Lower legs of a research robot get broken on purpose, so this piece is a spare as much as a part. Two of them, 41 mm apart, join the knee servo to the foot. Datum: knee axis, x towards the foot, mm.

- Knee: a disc with M2 threads, 3.8 deep, on a 16 circle, and a hub 8 across and 2 high.
- Spacers, tapped M3, at (51.5, ±13.7) and (103, ±8).
- Foot: a tab 12 long and 5 thick at x = 111; its shoulder bears on the piece's end at x = 121.5.
- The servo can stall at 2.5 N m.
- The piece comes off along the knee axis with hand keys, without glue. Its screws must stay tight.
- 120 a year, plus spares.

A flat plate lifts off sideways once its screws are out, and a laser cuts a new one with no press tool. I use 5 mm ABS. Under the beam it gives off styrene and some hydrogen cyanide, so it is cut only in a closed machine with its fumes drawn off outdoors.

The knee is the hard spot. Four M2 screws share the stall torque at 2500 / (4 x 8) = 78 N each, and ABS creeps under a screw head. Each hole is therefore drilled to 2.95 mm for a pressed steel sleeve, 3 mm outside, which takes the preload. On the ABS the sleeve presses with 78 / (3 x 5) = 5 MPa. M2 x 8 screws leave 3 mm of thread in the disc. The four M3 spacer screws have no sleeves: their heads bear on bare ABS and lose preload as it creeps, so as drawn they don't stay tight. Their holes must go from 3.4 to 3.95 mm for pressed steel sleeves too, 4 mm outside, 3.2 mm inside and 5 mm long, which leaves 1.4 mm of ABS to the edge at the foot end. Until then they want a check with the key now and then. All eight screws have a dry nylon patch, which keeps them from turning out; liquid thread lock would crack the ABS.

The foot's slot is closed, 12.3 x 5.3 mm, with 4.35 mm of plate beyond it, so the foot can't drop out. The outline is 40 mm wide at the knee and tapers to the foot. It runs on 45.5 mm above the knee, and windows lighten it throughout.

The part in OpenSCAD (millimetres):

```openscad
// Shin plate.

$fn = 96;

CLEAR_3 = 3.4;  // ISO 273, medium
DISC_CIRCLE = 16;
SHIN_T = 5;
SHIN_EDGE = [[-45.5, 7], [-42.5, 10], [-11, 20], [35, 20], [118, 9.5], [121.5, 6.5]];
SHIN_MIDDLE_WINDOWS = [
    [[-40, 4.2], [-35.5, 5.5], [-32.3, 0]],
    [[17.7, 11.7], [36, 0]]
];
SHIN_SIDE_WINDOWS = [
    [[-16.5, 2], [-16.5, 12], [-32, 7], [-28.5, 2]],
    [[42, 2], [27, 11.5], [92, 4], [92, 2]]
];
SHIN_CORNER_R = 3;
WINDOW_R = 0.5;
SHIN_BORE = 8.3;
SHIN_SCREWS = [0, 90, 180, 270];
SLEEVE_HOLE = 2.95;
SPACERS = [for (p = [[51.5, 13.7], [103, 8]], s = [1, -1]) [p.x, s * p.y]];
TAB_X = 111;
TAB_L = 12;
TAB_PLAY = 0.3;

// An outline that is symmetric about the x axis, from its half at +y.
function both_sides(half) = concat(
    half,
    [for (i = [len(half) - 1 : -1 : 0]) if (half[i].y != 0) [half[i].x, -half[i].y]]
);

module round_corners(r) {
    offset(r = r) offset(delta = -r) children();
}

module outline() {
    round_corners(SHIN_CORNER_R) polygon(both_sides(SHIN_EDGE));
}

module windows() {
    round_corners(WINDOW_R) {
        for (half = SHIN_MIDDLE_WINDOWS)
            polygon(both_sides(half));
        for (window = SHIN_SIDE_WINDOWS, s = [1, -1])
            polygon([for (p = window) [p.x, s * p.y]]);
    }
    translate([TAB_X, 0])
        square([TAB_L + TAB_PLAY, SHIN_T + TAB_PLAY], center = true);
}

module holes() {
    circle(d = SHIN_BORE);
    for (a = SHIN_SCREWS)
        rotate(a) translate([DISC_CIRCLE / 2, 0]) circle(d = SLEEVE_HOLE);
    for (p = SPACERS)
        translate(p) circle(d = CLEAR_3);
}

linear_extrude(height = SHIN_T)
    difference() {
        outline();
        windows();
        holes();
    }
```
